- Inside a robot's torso, this is where the wiring from the base ends and both arms plug in from above.
- Datum: the waist axis; the plate is level.
- It stands on two posts with M6 threads at (±62, 0).
- Sockets snap in from below and need a 3 mm wall. Bodies: 21.4 x 21.4 at (±16, 20), 9.4 x 15.4 at (±40, 20), 7.4 x 13.4 at (±58, 20).
- Hose unions M10 x 1, 12 across flats, at (±26, -10) and (±44, -10).
- The torso is lowered over the finished plate through a round opening of 172, centred on the axis.
- Plugging in pushes with up to 100 N.
- One a robot, 200 a year.

The sockets' catches fix the thickness at 3, and everything else is holes in a flat sheet. Laser-cut mild steel, tapped and zinc-plated, does it with no tooling.

The plate is 140 x 60, shifted 8 toward the larger sockets. With R14 corners its furthest point is 75 from the axis, so it passes the torso's opening of radius 86 with 11 to spare.

Socket holes are 0.2 over the bodies. The narrowest web between them is 8.4.

The posts are 124 apart. A 100 N push at the middle gives 50 x 56.8 = 2840 N mm beside the big sockets, where 38.4 of width remains. That is 49 MPa, so no folded edge is needed.

The unions screw straight into the plate: three turns of the fine thread hold them, and a fitter needs only one spanner.

CAD program (build123d, mm):

```python
"""Junction plate."""

from dataclasses import dataclass
from build123d import *

@dataclass(frozen=True)
class Thread:
    pitch: float
    clear: float
    bore: float  # counterbore
    head: float
    key: float


M = {2: Thread(0.4, 2.4, 4.4, 3.8, 1.5), 2.5: Thread(0.45, 2.9, 5, 4.5, 2), 3: Thread(0.5, 3.4, 6, 5.5, 2.5),
     4: Thread(0.7, 4.5, 8, 7, 3), 5: Thread(0.8, 5.5, 10, 8.5, 4), 6: Thread(1, 6.6, 11, 10, 5),
     8: Thread(1.25, 9, 15, 13, 6), 12: Thread(1.75, 13.5, 20, 18, 10)}
SOCKET_WALL = 1.2
JUNCTION_PLATE = (140, 60, 14)
JUNCTION_Y = 8
JUNCTION_POSTS = ((-62, 0), (62, 0))
POST_SCREW = 6
JUNCTION_AT = {"power": (16, 20), "signal": (40, 20), "user": (58, 20), "blue hose": (26, -10), "red hose": (44, -10)}  # the right arm's are mirrored
JUNCTION_PLUGS = {"power": (19, 19, "36 poles in six rows, pitch 3, 600 V 8 A"), "signal": (7, 13, "18 poles in three rows, pitch 2, 125 V 3 A"),
                  "user": (5, 11, "10 poles in two rows, pitch 2, 125 V 3 A")}
UNION_THREAD = 10
PANEL_T = 3
HIGH = (Align.CENTER, Align.CENTER, Align.MAX)


def top(z):
    return Plane.XY.offset(z)


def drilled(face, spots, d, deep, above=0):
    """Holes that go into a face; they also clear what stands above it."""
    with Locations(face.offset(above)), Locations(*spots):
        Cylinder(d / 2, deep + above, align=HIGH, mode=Mode.SUBTRACT)


def junction_spots(line):
    x, y = JUNCTION_AT[line]
    return [(x, y), (-x, y)]


UNION_SPOTS = junction_spots("blue hose") + junction_spots("red hose")


def junction_outline(line, grow=0):
    with BuildSketch() as outline:
        RectangleRounded(*(size + 2 * SOCKET_WALL + grow for size in JUNCTION_PLUGS[line][:2]), 1)
    return outline.sketch


with BuildPart() as plate:
    with BuildSketch(), Locations((0, JUNCTION_Y)):
        RectangleRounded(*JUNCTION_PLATE)
    extrude(amount=PANEL_T)
    for line in JUNCTION_PLUGS:
        for spot in junction_spots(line):
            extrude(Pos(*spot) * junction_outline(line, 0.2), PANEL_T, mode=Mode.SUBTRACT)
    drilled(top(PANEL_T), JUNCTION_POSTS, M[POST_SCREW].clear, PANEL_T)
    drilled(top(PANEL_T), UNION_SPOTS, UNION_THREAD, PANEL_T)

result = plate.part
```
